Where a robot's motor leads pass from a cable duct up into a tray, the joint must keep out dust and splashes (IP54).

The duct's flat top and the tray's flat underside face each other 4 mm apart along one long side of the joint and 4.6 along the other, as the cast top has a degree of draft. Both have a slot with round ends, 40 × 24, in line. The drive with the duct is lifted straight up to the tray, its leads already hanging through, and plugs 20 mm across must pass the joint. The gap varies a little, as it depends on a casting and several bolted faces. The seal must stay in place on the duct while the drive is handled. Needed: 600 a year.

Two flat faces that close straight on each other, a degree out of parallel, need only a soft pad. Self-adhesive foam, 6 mm thick, is squeezed to 4 along one side, by a third, and to 4.6 along the other, by 23%, which leaves room for the scatter of the gap. It sticks to the duct before the drive goes up.

The outline follows the slot: 50 × 34 outside, so the foam has 4 to 5 mm of land on duct and tray all round. The opening is 36 × 20. That is 2 mm inside the metal edges on every side, so the leads lie against foam there, and a 20 mm plug still goes through. One shape at 600 a year suits a simple steel-rule die.

The model, in FreeCAD:

```python
"""Duct pad."""

import FreeCAD as App
import Part
from FreeCAD import Vector

DUCT_SLOT = [(82, 105), (98, 105)]  # centres of the slot's ends, from the robot's middle
PLUG_D = 20  # the pad's opening is as wide as a plug
PAD_T, PAD_W = 6, 34  # seals duct to tray


def duct_slot(width):
    (x1, y), (x2, _) = DUCT_SLOT
    r = width / 2
    return Part.Wire([
        Part.LineSegment(Vector(x1, y - r, 0), Vector(x2, y - r, 0)).toShape(),
        Part.Arc(Vector(x2, y - r, 0), Vector(x2 + r, y, 0), Vector(x2, y + r, 0)).toShape(),
        Part.LineSegment(Vector(x2, y + r, 0), Vector(x1, y + r, 0)).toShape(),
        Part.Arc(Vector(x1, y + r, 0), Vector(x1 - r, y, 0), Vector(x1, y - r, 0)).toShape(),
    ])


def duct_pad_outline():
    return Part.Face(duct_slot(PAD_W)).cut(Part.Face(duct_slot(PLUG_D)))


shape = duct_pad_outline().Faces[0]
thickness = PAD_T

result = shape.extrude(Vector(0, 0, thickness))
Part.show(result)
```
